A small pawl in a pipe cutter's lever must stay pressed against its ratchet wheel, whichever way up the tool is held. This spring does that.

- Datum: the pawl's pin, 4.88 mm in diameter, and the pawl's middle plane.
- Room along the pin: from the pawl's face, 1.75 mm from that plane, to the channel wall at 5.25 mm.
- It can react on the lever's floor, about 7.2 mm below the pin's axis and 4.5 mm toward the lever's tail.
- It pushes on the pawl's outer edge, 10 mm along the pawl from the pin and 6.9 mm to the side. The pawl is 3.5 mm thick and stands at 101° to the lever at rest.
- From rest the pawl swings 50° against the spring and 14.5° the other way.
- Torque never falls below 10 N mm.
- Thousands of cycles in dust; 200,000 a year.

With 3.5 mm beside the pawl, a torsion coil round the pin fits where a compression spring would not. It has about 3.3 turns of 0.7 mm spring wire, 6.4 mm in mean diameter, and is 3.25 mm wide overall.

The bore is 5.7 mm. It shrinks as the coil winds up but stays clear of the 4.88 mm pin.

One straight leg rests on the lever's floor. The other runs along beside the pawl, and its end is bent across most of the pawl's thickness, so it cannot slip off the edge.

The rate is about 34 N mm per radian. Fitted 35° wound up, the spring gives about 20 N mm, or 12 N mm at the slack end of the travel. Another 50° brings it to 50 N mm and about 1,600 MPa in bending, which drawn spring wire of this size can carry.

The part in FreeCAD (millimetres):

```python
"""Drive pawl spring. A pawl's spring lies beside it, and its toe is bent across the pawl's back.

Drawn as fitted, with the pawl at rest: the spring is made with 35° less wind between its legs.
"""

from math import asin, atan2, cos, degrees, hypot, radians, sin, sqrt

import FreeCAD as App
import Part
from FreeCAD import Vector


def polar(radius, angle):
    return radius * cos(radians(angle)), radius * sin(radians(angle))


def turned(point, angle):
    return polar(hypot(*point), degrees(atan2(point[1], point[0])) + angle)


DRIVE = dict(angle=101, toe=(10, -7.3), seat=(4.5, -6.8), turns=3)
PAWL_COIL, TOE_R, TOE_END = dict(wire=0.7, r=3.2, low=-4.75, high=-2.2), 1.4, 1.5


def leg_to(point, gap):
    """Heading and length of a line from the origin that passes a point at a gap."""
    far = hypot(*point)
    return degrees(atan2(point[1], point[0]) - asin(gap / far)), sqrt(far**2 - gap**2)


def wound(coil, turns, first, second):
    """A torsion spring that winds clockwise from its first leg to its second; each leg is (heading, length)."""
    return dict(coil, heading=first[0], first=first[1], second=second[1], angle=360 * turns + (first[0] + 180 - second[0]) % 360)


DRIVE_SPRING = wound(
    PAWL_COIL,
    DRIVE["turns"],
    leg_to(DRIVE["seat"], -PAWL_COIL["r"]),
    leg_to(turned(DRIVE["toe"], DRIVE["angle"]), PAWL_COIL["r"]),
)


def spring_path(spring):
    """The coil, and the tips of the two legs that leave its ends."""
    heading, angle, height = spring["heading"], spring["angle"], spring["high"] - spring["low"]
    wire = Part.makeHelix(height * 360 / angle, height, spring["r"], 0, True)
    wire.Placement = App.Placement(Vector(0, 0, spring["low"]), App.Rotation(Vector(0, 0, 1), heading - 90))
    helix = wire.Edges[0]
    first = helix.valueAt(helix.FirstParameter) + Vector(*polar(spring["first"], heading), 0)
    second = helix.valueAt(helix.LastParameter) + Vector(*polar(spring["second"], heading + 180 - angle), 0)
    return helix, first, second


spring = DRIVE_SPRING

helix, first, second = spring_path(spring)
start, end = helix.valueAt(helix.FirstParameter), helix.valueAt(helix.LastParameter)

profile = Part.Circle(start, helix.tangentAt(helix.FirstParameter), spring["wire"] / 2)
coil = Part.Wire([helix]).makePipeShell([Part.Wire([profile.toShape()])], True, True)

# The legs go on from the end faces of the coil
end_faces = sorted(coil.Faces, key=lambda face: face.CenterOfMass.z)
first_leg = end_faces[0].extrude(first - start)

along, up = (second - end).normalize(), Vector(0, 0, 1)
bend_start, bend_end = second - along * TOE_R, second + up * TOE_R
bend_middle = second + (up - along) * (TOE_R * (1 - sqrt(0.5)))
leg = Part.Wire([
    Part.LineSegment(end, bend_start).toShape(),
    Part.Arc(bend_start, bend_middle, bend_end).toShape(),
    Part.LineSegment(bend_end, Vector(second.x, second.y, TOE_END)).toShape(),
])
second_leg = leg.makePipeShell([end_faces[-1].OuterWire], True, False)

result = coil.fuse([first_leg, second_leg])
Part.show(result)
```
